In the emptying tower of a robot vacuum, dust blows through a wall into a paper-carded bag. This part holds the bag's card against that wall. Positions are from the middle of the 32 mm inlet, on the wall's inner face.

- Card: 76 wide, 60 high and 1.8 thick, with its hole in the middle. The user slides it in from above and pulls it out full.
- Foam ring on the card: 32 to 42 mm across, 2 mm thick, to be squeezed to 1.5.
- Wall: ABS, 2 mm. It has to stay airtight.
- A sensor looks through the wall at the card, 29 mm to one side; keep an 8 mm circle free.
- Two ribs on the wall, 81.1 mm apart, rise from below to 22 mm under the inlet.
- The filled bag begins about 6.5 mm from the wall.
- If the bag clogs, 16 kPa over the foam ring pushes the card off the wall with 22 N.
- 60,000 a year.

Screws would pierce a wall that must stay airtight, so I weld the holder on. ABS welds well to the ABS wall. Two sharp ridges, 0.3 mm proud of its back, melt under ultrasound, and the wall's own ribs locate it sideways meanwhile. Nothing on the wall sets its height, so the welding fixture must hold the ledge's top 30 mm below the inlet's middle.

The rails' backs have no draft and stand 0.3 mm off the wall all the way up, so that they close on it and support the weld. With draft, their tops stay 0.37 mm open after welding. There the ridge alone resists the lips' leverage: 11 N a side, 5.4 mm from a weld 0.7 wide and 41 long, bends it with about 18 MPa, nearly half of what ABS bears. Closed, the backs' outer edges press on the wall at least 0.7 mm beyond the weld's middle, and the weld is only pulled: 11 x 6.1 / 0.7 = 96 N a side, or about 3 MPa.

It is a U: a ledge under the card and a rail at each side. There is no back plate, because the foam has to seal on the wall itself and the sensor needs its view.

The rails' lips are drawn 3.3 mm off the wall at the foot, which is the card plus the squeezed foam. Welding sinks them by 0.3 and the draft leans them back, so they end up 3.0 mm off at the foot and 3.4 at the top. That leaves the foam 1.3 mm at its lower edge, 1.5 in the middle and 1.65 at its upper edge, so it is squeezed all round. The lips overlap the card by 4 mm a side at the foot and 3.6 at the top, and are 2.6 mm thick at the foot, narrowing to 1.9 at the top, so 22 N is little to them. The holder ends 5.9 mm from the wall before welding and 5.6 after, short of the bag.

The slot is 0.3 mm wider than the card on each side at the foot, and 0.7 at the top, where the card enters. The rails stop 12 mm above the inlet, so 18 mm of card stands free to grip.

The injection mould opens along the card's path, but a quarter of a degree toward the wall: the straight backs and the lips' outer faces, which lean by half a degree, then both release with a quarter. The lips therefore need no slide.

CAD program (FreeCAD, mm):

```python
"""Bag holder. About the inlet, on the chamber's wall; the card slides down its rails."""

import math

import FreeCAD as App
import Part
from FreeCAD import Vector

DRAFT = 0.5
WELD = 0.3  # height of an energy director; a seam is drawn as set up for welding, open by this much
SIDES = (-1, 1)  # right, left


def prism(foot, top):
    """A solid with flat walls between two outlines that have the same number of corners."""
    faces = [Part.Face(Part.makePolygon(points + points[:1])) for points in (foot, top)]
    for i in range(len(foot)):
        j = (i + 1) % len(foot)
        faces.append(Part.Face(Part.makePolygon([foot[i], foot[j], top[j], top[i], foot[i]])))
    return Part.makeSolid(Part.makeShell(faces))


def rail(s, z, inset):
    """Outline of a rail at height z, its drafted walls moved in by the inset."""
    outer, inner = w / 2 + 2.4 - inset, w / 2 + 0.3 + inset
    lip = w / 2 - 4 + inset
    front, back = -t - 2.6 + inset, -t - inset
    return [
        Vector(-WELD, s * outer, z),
        Vector(front, s * outer, z),
        Vector(front, s * lip, z),
        Vector(back, s * lip, z),
        Vector(back, s * inner, z),
        Vector(-WELD, s * inner, z),
    ]


def director(s, x, inset):
    """Outline at x of a 90 degree ridge for an ultrasonic weld."""
    y, z = s * (w / 2 + 1.35), (12 + low) / 2 - 1.6
    dy, dz = (2 * WELD + 0.7) / 2 - inset, (12 - low) / 2 - inset
    return [
        Vector(x, y - dy, z - dz),
        Vector(x, y + dy, z - dz),
        Vector(x, y + dy, z + dz),
        Vector(x, y - dy, z + dz),
    ]


BAG_CARD = (76, 60, 1.8)
BAG_SEAL_T = (2, 1.5)  # free, and squeezed between card and wall

w, t, low = BAG_CARD[0], BAG_CARD[2] + BAG_SEAL_T[1], -BAG_CARD[1] / 2

holder = Part.makeBox(t + 2.6 - WELD, w + 4.8, 1.6, Vector(-t - 2.6, -w / 2 - 2.4, low - 1.6))

# the rails' backs are without draft, so that they close on the wall
taper = (12 - low) * math.tan(math.radians(DRAFT))
rails = [prism(rail(s, low, 0), rail(s, 12, taper)) for s in SIDES]

ridge = WELD + 0.3
directors = [prism(director(s, -ridge, 0), director(s, 0, ridge)) for s in SIDES]

result = holder.multiFuse(rails + directors).removeSplitter()
Part.show(result)
```
